A bumper flap hangs from a hinge at each end of a greenhouse vehicle, and a spring pushes it outward. We need the piece that stops it at its rest angle yet lets it swing 11° inward when it touches something.

Measure from the hinge axis, in the flap's own directions at rest. The flap's outer face is 4 mm outside the axis. It has two upright slits, 4.5 mm wide, from 49 to 85 mm down the flap, centred 80.25 mm to each side of the middle. The body behind has flat sides 160 mm apart. Each has an M6 screw, 70 mm down the flap's direction and 49 mm inward of the axis.

The spring presses the flap against your piece with 46 N, spread over the width. It is wet, and the flap rubs on it at every touch. Quantity: 600 a year, two per vehicle.

The keeper is a U: a bar across the flap's outer face, and two arms that pass through the slits and are screwed to the body's sides. The flap can leave the bar inward but not outward.

It is cut from 1.5 mm 304 stainless and bent twice. Paint would rub off in the slits. The arms stand square to the bar, so both bends are plain 90°, and their inner faces are 160 mm apart to lie on the body. In the slits they have 2 mm free on the inside and 1 mm on the outside.

The 22 mm width leaves 14 mm of the slits' length free for the swing. Spread evenly, 46 N over 160 mm bends the bar at about 112 MPa. The arms' corners are rounded to 6 mm to find the slits. A second hole, 15 mm further along each arm, is kept for a setting with the flap further out, which would also need longer slits and a longer spring.

CAD program (CadQuery, mm):

```python
"""Keeper. Its bar lies on the flap at z = 0, and its arms pass through the slits."""

import cadquery as cq

THIN, SHEET = 1.5, 2  # the two sheet thicknesses; each is bent at one thickness inside
CLEAR = {3: 3.4, 4: 4.5, 5: 5.5, 6: 6.6, 8: 9, 10: 11}  # clearance holes, ISO 273
BODY_X = 80
LEAF_T = 2
FLAP_FACE = LEAF_T + SHEET
KEEPER_W = 22
KEEPER_HOLES = (49, 64)
KEEPER_L = 74

drop = KEEPER_L + FLAP_FACE  # from the underside of the bar to the ends of the arms
base = cq.Workplane("XY", origin=(0, 0, -drop))

inside = (
    base.box(2 * BODY_X, 2 * KEEPER_W, drop, centered=(True, True, False))
    .edges("|Y and >Z")
    .fillet(THIN)
)
holes = (
    cq.Workplane("YZ")
    .pushPoints([(0, -(n + FLAP_FACE)) for n in KEEPER_HOLES])
    .circle(CLEAR[6] / 2)
    .extrude(BODY_X + 2 * THIN, both=True)
)

keeper = (
    base.box(2 * (BODY_X + THIN), KEEPER_W, drop + THIN, centered=(True, True, False))
    .edges("|Y and >Z")
    .fillet(2 * THIN)
    .cut(inside)
    # round outer corners of the arms
    .edges("|X and <Z")
    .fillet(6)
    .cut(holes)
)

result = keeper
```
